The head of a lifting column is a welded box that holds a jib's vertical pivot pin between two plates. Design the upper plate. x runs forward from the column's axis.

- Box walls below: 124 mm wide over all, the rear wall 184 mm, from x = −205 to 170, welded on.
- Pin: at x = 385. Its 54.94 mm collar fits through the plate, and its 80 mm head lies on top, held by four M5 screws on a 34 mm radius at 45°.
- The pin's seat must line up with another in the lower plate, 385 mm below.
- Loads at the pin: 17.4 kN horizontally in any direction, and 2.6 kN of hanging weight.
- The sides need M8 threads for lifting eyes or a guard.
- Number needed: 150 a year.

The pin hangs 215 mm in front of the box, so the plate is a short cantilever. The weight sets its thickness. At 25 mm thick and 200 mm wide, 2.6 kN × 215 mm gives 27 MPa and a sag of about 0.16 mm. At 15 mm it would sag 0.7 mm.

The width takes the sideways force: 17.4 kN × 215 mm over a 200 mm deep section is 22 MPa. From x = 180 the sides run as tangents to a nose of 88 mm radius, which leaves 60 mm of steel round the bore.

S355 plate is laser-cut and welded to the box. Welding pulls the plates out of line, so the 55 mm seat is bored afterwards, in line with the lower one. Each long edge has three M8 threads, 16 mm deep, at mid-thickness.

The model, in CadQuery:

```python
"""Head top."""

import math
import cadquery as cq

FLANGE_W = 410
FLANGE_R = 8
HEAD_BACK = -FLANGE_W / 2
HEAD_TOP_T, HEAD_TOP_W, HEAD_TOP_KINK, HEAD_NOSE_R = 25, 200, 180, 88
HEAD_EDGE_HOLES = (-165, -47, 71)  # M8, for a guard or lifting eyes
SHOULDER_X = 385
PIN_COLLAR = 55
PIN_SCREW_R = 34
PITCH = {3: 0.5, 4: 0.7, 5: 0.8, 6: 1, 8: 1.25, 12: 1.75, 16: 2}  # metric coarse


def polar(r, angle, centre=(0, 0)):
    return centre[0] + r * math.cos(math.radians(angle)), centre[1] + r * math.sin(math.radians(angle))


def nosed(corners, centre, r):
    """A plate that is symmetric about x: its corners on the +y side, then tangents to a round end."""
    x, y = corners[-1]
    angle = math.degrees(math.atan2(y, x - centre) - math.acos(r / math.hypot(x - centre, y)))
    side = [*corners, polar(r, angle, (centre, 0))]
    return (
        cq.Workplane("XY")
        .polyline([(px, -py) for px, py in side[::-1]] + side)
        .threePointArc((centre + r, 0), (side[-1][0], -side[-1][1]))
        .close()
    )


def blind_threads(plane, places, d, depth):
    """Blind tapped holes: the thread, and the core hole two pitches deeper."""
    core = round(d - PITCH[d] + 0.01, 1)
    return (
        plane.pushPoints(places)
        .circle(d / 2)
        .extrude(depth)
        .pushPoints(places)
        .circle(core / 2)
        .extrude(depth + 2 * PITCH[d])
    )


half = HEAD_TOP_W / 2
plate = (
    nosed([(HEAD_BACK, half), (HEAD_TOP_KINK, half)], SHOULDER_X, HEAD_NOSE_R)
    .extrude(HEAD_TOP_T)
    .edges("|Z and <X")
    .fillet(FLANGE_R)
    .center(SHOULDER_X, 0)
    .circle(PIN_COLLAR / 2)
    .cutBlind(HEAD_TOP_T)
    .polarArray(PIN_SCREW_R, 45, 360, 4)
    .circle(5 / 2)
    .cutBlind(HEAD_TOP_T)
)

edge_holes = blind_threads(
    cq.Workplane("XZ", origin=(0, half, HEAD_TOP_T / 2)), [(x, 0) for x in HEAD_EDGE_HOLES], 8, 16
)

result = plate.cut(edge_holes).cut(edge_holes.mirror("XZ"))
```
